A gantry's ram housing needs a rear wall, 20 a year, measured from its lower edge's middle (x across, z up). Side walls close on it at x ±206, a flange surrounds it at z 385, and a stop pad sits on top at z 925; guide plates 200 mm high seat on both its edges at x ±199, over 1 mm shims, centred at z 270 and 825, each with M10 screws 60 mm above and below centre. On its rear face a drive plate takes M16 screws at x −115 and 150, z 480 and 660, and 16 mm dowels, 15 mm deep, at (−115, 530) and (150, 620), and pushes with up to 40 kN vertically and 15 kN sideways at x −180; its 150 mm pinion enters at (−250, 570), while an arm 120 mm wide rises centrally to z 341 and ribs 195 mm across to z 31.

The wall ties guides and drive together, so its seats matter more than its outline. It is cut by laser from 20 mm S355 with stock on the edge seats. These are ground in line after welding. Recesses 10 mm high and 3 mm deeper end each seat, so that the wheel can run out.

Twenty millimetres leaves 5 mm of steel on each side of an M10 thread in the edge. It also suits the dowels. The push acts 197 mm beside their middle, and they stand 280 mm apart, so with the sideways push the nearer one takes about 50 kN if the screws' friction is ignored. On 16 × 15 mm that is about 210 MPa at peak. Their holes are reamed with the drive plate.

A slot 150 mm wide and 365 mm high clears the arm by 15 mm a side and 24 mm above. It widens to 210 mm for the lowest 60 mm, for the ribs. A notch in the left edge, 160 mm high and reaching in to x −168, lets the pinion through.

The part in CadQuery (millimetres):

```python
"""Rear wall, drawn lying flat: y is the brief's z, and the rear face, which takes the drive plate, lies on z = 0."""

from math import radians, tan
import cadquery as cq

DECK_Z = 2235
LIFT_X, LIFT_Z = -250, 2420
MOTOR_PLATE_SCREWS = ((135, 400), 90)
DOWEL = 16
MOTOR_PLATE_DOWELS = [(135, 40), (400, -50)]
RAM_X = 250
GUIDE_PAD = (55, 15)
SLIDER = (139, 120, 60)
SLIDER_Z = (2120, 2675)
SEAT_X = RAM_X / 2 + GUIDE_PAD[1] + SLIDER[2]
HOUSING_X = SEAT_X + 6
HOUSING_T = 20
HOUSING_Z = 1850
HOUSING_SLOT = 150
GUSSET_SLOT = (210, 60)  # passes the gussets of the ram's foot
BUFFER_PAD = (100, 70, 20)  # on the walls and under the base
BLOCK_PLATE, BLOCK_PLATE_SCREW_Z = (616, 200, 20), 60
SHIM_T = 1
WALL_SEAT_X = SEAT_X - SHIM_T
HOUSING_TOP, SEAT_H, SEAT_RELIEF = SLIDER_Z[1] + BLOCK_PLATE[1] / 2, BLOCK_PLATE[1] + 4, 10
PINION_WINDOW = (160, 168, 200)
COARSE = {4: 0.7, 5: 0.8, 6: 1, 8: 1.25, 10: 1.5, 12: 1.75, 16: 2, 20: 2.5, 24: 3}


def rounded_window(width, height, radius):
    """A cutter for a window with rounded corners, as thick as the wall."""
    return cq.Workplane("XY").rect(width, height).extrude(HOUSING_T).edges("|Z").fillet(radius)


def blind_thread(d, depth):
    """A cutter for a tapped hole down -z, drilled three pitches deeper."""
    pitch = COARSE[d]
    core, floor = round(d - pitch + 0.001, 1) / 2, depth + 3 * pitch
    return (
        cq.Workplane("XZ")
        .polyline([
            (0, 0),
            (d / 2, 0),
            (d / 2, -depth),
            (core, -depth),
            (core, -floor),
            (0, -floor - core / tan(radians(59))),
        ])
        .close()
        .revolve(360, (0, 0), (0, 1))
    )


MOTOR_PLATE_BOLTS = [(x, j * MOTOR_PLATE_SCREWS[1]) for x in MOTOR_PLATE_SCREWS[0] for j in (-1, 1)]

# x across, y the height above the floor less HOUSING_Z
seats = [(i * (WALL_SEAT_X + 10), z - HOUSING_Z) for i in (-1, 1) for z in SLIDER_Z]
reliefs = [(x, y + j * (SEAT_H - SEAT_RELIEF) / 2) for x, y in seats for j in (-1, 1)]

part = (
    cq.Workplane("XY")
    .box(2 * HOUSING_X, HOUSING_TOP - HOUSING_Z, HOUSING_T, centered=(True, False, False))
    # seats of the block plates
    .pushPoints(seats)
    .rect(20, SEAT_H)
    .cutBlind(HOUSING_T)
    # lets the grinding wheel run out
    .pushPoints(reliefs)
    .rect(26, SEAT_RELIEF)
    .cutBlind(HOUSING_T)
    # passes the rod arm
    .cut(rounded_window(HOUSING_SLOT, 2 * (DECK_Z - BUFFER_PAD[2] - HOUSING_Z), 20))
    .cut(rounded_window(GUSSET_SLOT[0], 2 * GUSSET_SLOT[1], 10))
    .cut(rounded_window(100, PINION_WINDOW[0], 20).translate((-PINION_WINDOW[1] - 50, LIFT_Z - HOUSING_Z, 0)))
    .pushPoints([(LIFT_X + x, LIFT_Z - HOUSING_Z + y) for x, y in MOTOR_PLATE_BOLTS])
    .circle(16 / 2)
    .cutBlind(HOUSING_T)
    .pushPoints([(LIFT_X + x, LIFT_Z - HOUSING_Z - y) for x, y in MOTOR_PLATE_DOWELS])
    .circle(DOWEL / 2)
    .cutBlind(HOUSING_T)
)

seat_thread = blind_thread(10, 25).val()
for i in (-1, 1):
    seat = cq.Plane(origin=(i * WALL_SEAT_X, 0, HOUSING_T / 2), xDir=(0, 1, 0), normal=(i, 0, 0))
    part = part.cut(
        cq.Workplane(seat)
        .pushPoints([(z + j * BLOCK_PLATE_SCREW_Z - HOUSING_Z, 0) for z in SLIDER_Z for j in (-1, 1)])
        .eachpoint(lambda loc: seat_thread.moved(loc), True)
    )

result = part
```
